Housing for the wrist half of a pneumatic tool changer; 1,000 a year. Datum: coupling face centre, wrist toward −z. Pistons of 9.5 mm (y above −2.2) and 9 mm (to −13.3) slide along y at z −4.5; a clipped cap seats at y 17. Pressed bushes, 5.5 by 1.8 mm, start at x ±5.1 and guide 4 mm balls. Posts, 6 by 7.4 mm, enter at x ±10 over pressed 3 and 3.2 mm pins based at z −8. M5 air passages: (±10, ±15.4), each with a rubber seal, 7.6 mm across its lip, that snaps in by a 7.2 mm bead on its foot. Contact blocks: seats at z −4, M2 screws at (±17.4, ±8.7). Wrist: 14 mm recess, four M3 and a 3 mm dowel on a 20 mm circle. A cam between the pistons drives the balls; an M2 key screw from the wrist side, at x −1.2, y 0, keeps it from turning. Add an M3 unlock port and 4 mm C-slot sensor. The tool half has a pocket, 8.8 mm wide, 2.9 deep, along y. Loads: 6.9 bar, 155 N per ball, 3.45 N m.

The cylinder settles this shape. Its 9.5 mm bore, 4.5 mm behind the face, would break through by 0.25 mm. A ridge 6.4 mm wide and 1.1 mm high covers it and leaves 0.85 mm of metal.

I mill the body from 7075-T6 for light weight and strong thin walls, and anodise it so that the bores resist wear. Everything is reached straight from the two faces or the rim. The ball bores run in from the rim across the post sockets, so bushes and balls can enter from outside.

The sockets are 6.1 mm wide and only lead the posts; the pins locate them. The pin holes go right through, so a worn pin can be driven out from behind. A 60° cone leads the piston rings into each bore.

The wrist screws are countersunk from the coupling face. The nearest two pass 0.7 mm from the cylinder. Behind the 45 mm plate the back is cut away round the M5 ports for fittings, and a 26 mm flange meets the wrist.

The model, in build123d:

```python
"""Head body."""

from math import cos, radians, sin, tan
from build123d import *

PLATE_D = 45
PLATE_R = PLATE_D / 2
EDGE = 0.2
LEAD_IN = 0.3
CORNER_R = 0.35
BOLT_R = 10
BOLTS = [(BOLT_R * cos(radians(a)), BOLT_R * sin(radians(a))) for a in (45, 135, 225, 315)]
POSTS = [(BOLT_R, 0), (-BOLT_R, 0)]
CENTRE = [(0, 0)]
SIDES = (0, 180)
M2, M3, M5 = 2, 3, 5
M3_CLEAR = 3.2
PORT_X, PORT_Y = 10, 15.4  # four M5 air passages
PORTS = [(PORT_X, PORT_Y), (-PORT_X, PORT_Y), (-PORT_X, -PORT_Y), (PORT_X, -PORT_Y)]
MARK_ANGLES, MARK_R, MARK_DEPTH = (45, 140, 220, 315), 2.1, 0.6  # rim grooves, in line when coupled
BAY_X, BAY_W, BAY_R, BAY_FLARE = 14.1, 23.9, 3.3, 20  # seat of a contact block
NOTCH_X, NOTCH_W, NOTCH_R = 14.3, 13.8, 2.2  # way for the block's tail
GAP_L = 14  # bay and notch run out past the rim
BLOCK_SCREW_X, BLOCK_SCREW_Y = 17.4, 8.7
BLOCK_SCREWS = [(BLOCK_SCREW_X, BLOCK_SCREW_Y), (BLOCK_SCREW_X, -BLOCK_SCREW_Y)]
BLOCK_TAPS = BLOCK_SCREWS + [(-x, -y) for x, y in BLOCK_SCREWS]
M2_SINK = 4.2
M2_LENGTH = 6
HEAD_T, HEAD_BAY = 7.7, 4
BACK_T, BACK_D, SPINE_W, FITTING_ROOM = 10.8, 29, 10, 10.6  # raised back over the cylinder; it clears M5 fittings of 8 across flats
FLANGE_T, FLANGE_D, FLANGE_FLAT, REGISTER_H = 13.5, 26, -10.5, 1.5  # wrist flange, laid out like ISO 9409-1: a centring spigot and one dowel
DOWEL_D = 3
WRIST_DOWEL = (0, BOLT_R)
DOWEL_DEPTH = 3.5
RIDGE_W, RIDGE_H, RIDGE_END, RIDGE_R, BLEND = 6.4, 1.1, -13.8, 1.5, 0.5
M3_SINK = 7.2
SOCKET_D = 6.1  # only leads the post to its pin; coupled, the post stands free in it
SOCKET_DEPTH = 8
AXIS_Z = -4.5  # of the cylinder and the balls
SPOT_D, CAP_SEAT_Y, UNLOCK_Y, UNLOCK_Z = 11, 17, -19.2, -3.8
BORE_D, BORE_MOUTH_D, BORE_MOUTH = 9.5, 10, 60  # a cone leads each ring into its bore
UNLOCK_BORE_D, BORE_STEP_Y = 9, -2.2  # narrower, so that its ring (9.3 across) passes the balls' windows untouched
PORT_THREAD_L, M3_CORE = 4, 2.5  # M3 unlock port
SEAL_SEAT_D = 7.3
SEAL_SEAT_DEPTH = 2.35
RIB_D = 6.6
RIB_SUNK = 1.1
BEAD_GROOVE_W = 0.7
WINDOW_D = 4.2
BUSH_D = 5.5
BUSH_X = 5.1
BUSH_L = 1.8
BUSH_WAY_D = 5.7
CAP_T = 1.3
CLIP_D = 11.6
CLIP_GROOVE_W = 0.5
LEDGE_H = 1
STROKE = 8.7
NECK_FROM = -2.1
KEYWAY_X = -1.2
KEY_SINK_DEPTH = 1.7
UNLOCK_PISTON_L = 2.5
BORE_END = NECK_FROM - UNLOCK_PISTON_L - STROKE
PIN_HOLE = 3
DIAMOND_HOLE = 3.2
SLOT_X, SLOT_Z, SLOT_END, SLOT_D, SLIT_W = 2.8, -11.3, 5.5, 3.8, 2.5
CENTRE_D = 14
UP = (Align.CENTER, Align.CENTER, Align.MIN)
DOWN = (Align.CENTER, Align.CENTER, Align.MAX)


def level(z):
    return Plane.XY.offset(z)


def sharp_corners(sketch):
    """The vertices at which an outline has a kink."""
    corners = []
    for vertex in sketch.vertices():
        a, b = (e.tangent_at(vertex.center()) for e in sketch.edges() if e.distance_to(vertex) < 1e-5)
        if abs(a.dot(b)) < 0.999:
            corners.append(vertex)
    return corners


def gap_outline(x, width, radius, flare=0):
    """A gap in the rim, open toward +x, whose ends may flare."""
    y = width / 2 - radius + radius * tan(radians(45 - flare / 2))
    mouth = y + GAP_L * tan(radians(flare))
    with BuildSketch() as outline:
        Polygon((x, -y), (x + GAP_L, -mouth), (x + GAP_L, mouth), (x, y), align=None)
        fillet(outline.vertices().group_by(Axis.X)[0], radius)
    return outline.sketch


def bay_outline():
    return gap_outline(BAY_X, BAY_W, BAY_R, BAY_FLARE)


def notch_outline():
    return gap_outline(NOTCH_X, NOTCH_W, NOTCH_R)


def rim_outline():
    with BuildSketch() as outline:
        Circle(PLATE_R)
        for angle in MARK_ANGLES:
            with PolarLocations(PLATE_R + MARK_R - MARK_DEPTH, 1, angle):
                Circle(MARK_R, mode=Mode.SUBTRACT)
        fillet(sharp_corners(outline.sketch), CORNER_R)
    return outline.sketch


def face_outline():
    """The coupling face: the rim, less a bay on each side."""
    rim, bay = rim_outline(), bay_outline()
    with BuildSketch() as outline:
        add(rim)
        with PolarLocations(0, 2):
            add(bay, mode=Mode.SUBTRACT)
        fillet(sharp_corners(outline.sketch), CORNER_R)
    return outline.sketch


def back_outline():
    """The head's raised back, with a spine behind the cap and room for four air fittings."""
    with BuildSketch() as outline:
        Circle(BACK_D / 2)
        Rectangle(2 * BAY_X, PLATE_D, mode=Mode.INTERSECT)
        Rectangle(SPINE_W, CAP_SEAT_Y + LEDGE_H, align=(Align.CENTER, Align.MIN))
        with Locations(*PORTS):
            Circle(FITTING_ROOM / 2, mode=Mode.SUBTRACT)
    return outline.sketch


def flange_outline():
    """The sensor's slot starts in the flat."""
    with BuildSketch() as outline:
        Circle(FLANGE_D / 2)
        with Locations((0, FLANGE_FLAT)):
            Rectangle(FLANGE_D, FLANGE_D, align=(Align.CENTER, Align.MAX), mode=Mode.SUBTRACT)
    return outline.sketch


def cap_seat_outline():
    """The spot face of the cap, less the ledge behind it."""
    with BuildSketch(across(CAP_SEAT_Y)) as outline:
        Circle(SPOT_D / 2)
        with Locations((0, BORE_MOUTH_D / 2)):
            Rectangle(SPOT_D, SPOT_D, align=(Align.CENTER, Align.MIN), mode=Mode.SUBTRACT)
        fillet(outline.vertices().group_by(Axis.Y)[-1], NOTCH_R)
    return outline.sketch


def ridge_outline():
    with BuildSketch() as outline:
        with Locations((0, RIDGE_END)):
            RectangleRounded(RIDGE_W, CAP_SEAT_Y + 2 * RIDGE_R - RIDGE_END, RIDGE_R, align=(Align.CENTER, Align.MIN))
    return outline.sketch


def sink(plane, places, d, depth, lead=EDGE):
    """Cuts flat holes with chamfered mouths into the piece that is being built."""
    with Locations(plane), Locations(*places):
        Cylinder(d / 2, depth, align=DOWN, mode=Mode.SUBTRACT)
        if lead:
            Cone(d / 2, d / 2 + lead, lead, align=DOWN, mode=Mode.SUBTRACT)


def behind(depth):
    """A plane that looks out of the back of a half; x as in front, y turned round."""
    return Plane((0, 0, -depth), x_dir=(1, 0, 0), z_dir=(0, 0, -1))


def across(y):
    """A plane across the head's cylinder that looks toward the cap; its y points to the wrist."""
    return Plane((0, y, AXIS_Z), x_dir=(1, 0, 0), z_dir=(0, 1, 0))


def plate(thickness, bay_depth):
    """The round plate: the rim, the seats of the contact blocks and their M2 holes."""
    with BuildPart() as blank:
        extrude(face_outline(), -bay_depth)
        extrude(level(-bay_depth) * rim_outline(), bay_depth - thickness)
        faces = blank.faces().sort_by(Axis.Z)
        chamfer(faces[0].edges() + faces[-1].edges(), EDGE)
        for side in SIDES:
            extrude(Rot(0, 0, side) * notch_outline(), -thickness, mode=Mode.SUBTRACT)
        sink(level(-bay_depth), BLOCK_TAPS, M2, thickness)
    return blank.part


blank = plate(HEAD_T, HEAD_BAY)
with BuildPart() as body:
    add(blank)
    # Ridge over the cylinder
    extrude(ridge_outline(), RIDGE_H)
    face = body.faces().filter_by(Plane.XY).filter_by_position(Axis.Z, -0.01, 0.01)[0]
    fillet(face.inner_wires()[0].edges(), BLEND)
    with Locations((0, CAP_SEAT_Y)):
        Box(SPOT_D, SPOT_D, SPOT_D, align=(Align.CENTER, Align.MIN, Align.MIN), mode=Mode.SUBTRACT)
    # Wrist flange: a 14 h7 spigot, and four countersunk M3 screws and a 3 H7 dowel hole on a 20 mm circle
    extrude(level(-HEAD_T) * back_outline(), HEAD_T - BACK_T)
    extrude(level(-BACK_T) * flange_outline(), BACK_T - FLANGE_T)
    with Locations(behind(FLANGE_T)):
        Cylinder(CENTRE_D / 2, REGISTER_H, align=UP)
    chamfer(body.faces().sort_by(Axis.Z)[0].edges(), LEAD_IN)
    with Locations(*BOLTS):
        CounterSinkHole(M3_CLEAR / 2, M3_SINK / 2, counter_sink_angle=90)
    sink(Plane((*WRIST_DOWEL, -FLANGE_T), z_dir=(0, 0, -1)), CENTRE, DOWEL_D, DOWEL_DEPTH)
    # Air passages, and the ribbed seats of their seals
    sink(behind(HEAD_T), PORTS, M5, HEAD_T)
    sink(Plane.XY, PORTS, SEAL_SEAT_D, RIB_SUNK, 0)
    sink(Plane.XY, PORTS, RIB_D, SEAL_SEAT_DEPTH, 0)
    sink(level(BEAD_GROOVE_W - SEAL_SEAT_DEPTH), PORTS, SEAL_SEAT_D, BEAD_GROOVE_W, 0)
    # Sockets for the posts, and holes for the pins
    sink(Plane.XY, POSTS, SOCKET_D, SOCKET_DEPTH, LEAD_IN)
    for at, hole in zip(POSTS, (PIN_HOLE, DIAMOND_HOLE)):
        sink(level(-SOCKET_DEPTH), [at], hole, FLANGE_T, EDGE / 2)
    # Stepped cylinder, with the cap's seat and the groove of its retaining ring
    extrude(cap_seat_outline(), PLATE_R, mode=Mode.SUBTRACT)
    sink(across(CAP_SEAT_Y + CAP_T + CLIP_GROOVE_W), CENTRE, CLIP_D, CLIP_GROOVE_W, 0)
    for start, end, mouth, bore in ((CAP_SEAT_Y, BORE_STEP_Y, BORE_MOUTH_D, BORE_D), (BORE_STEP_Y, BORE_END, BORE_D, UNLOCK_BORE_D)):
        sink(across(start), CENTRE, bore, start - end, 0)
        with Locations(across(start)):
            Cone(bore / 2, mouth / 2, (mouth - bore) / 2 / tan(radians(BORE_MOUTH / 2)), align=DOWN, mode=Mode.SUBTRACT)
    # Unlock port
    port = Plane((0, UNLOCK_Y, UNLOCK_Z), z_dir=(0, -1, 0))
    sink(port.offset(PLATE_R), CENTRE, SPOT_D, PLATE_R, 0)
    sink(port, CENTRE, M3, PORT_THREAD_L, 0)
    sink(port, CENTRE, M3_CORE, BORE_END - UNLOCK_Y, 0)
    # Way, seat and window of each ball bush
    for way in (1, -1):
        mouth = Plane((way * PLATE_R, 0, AXIS_Z), x_dir=(0, 0, 1), z_dir=(way, 0, 0))
        for d, floor in ((BUSH_WAY_D, BUSH_X + BUSH_L + EDGE), (BUSH_D, BUSH_X), (WINDOW_D, 0)):
            sink(mouth, CENTRE, d, PLATE_R - floor, 0)
    # Key screw of the cam, and the sensor's slot
    with Locations(behind(FLANGE_T + REGISTER_H - KEY_SINK_DEPTH)), Locations((KEYWAY_X, 0)):
        CounterSinkHole(M2 / 2, M2_SINK / 2, M2_LENGTH, 90)
    sink(Plane((SLOT_X, SLOT_END, SLOT_Z), z_dir=(0, 1, 0)), CENTRE, SLOT_D, PLATE_R, 0)
    with BuildSketch(level(SLOT_Z)):
        SlotCenterPoint((SLOT_X, -PLATE_R), (SLOT_X, SLOT_END), SLIT_W)
    extrude(amount=-FLANGE_T, mode=Mode.SUBTRACT)

result = body.part
```
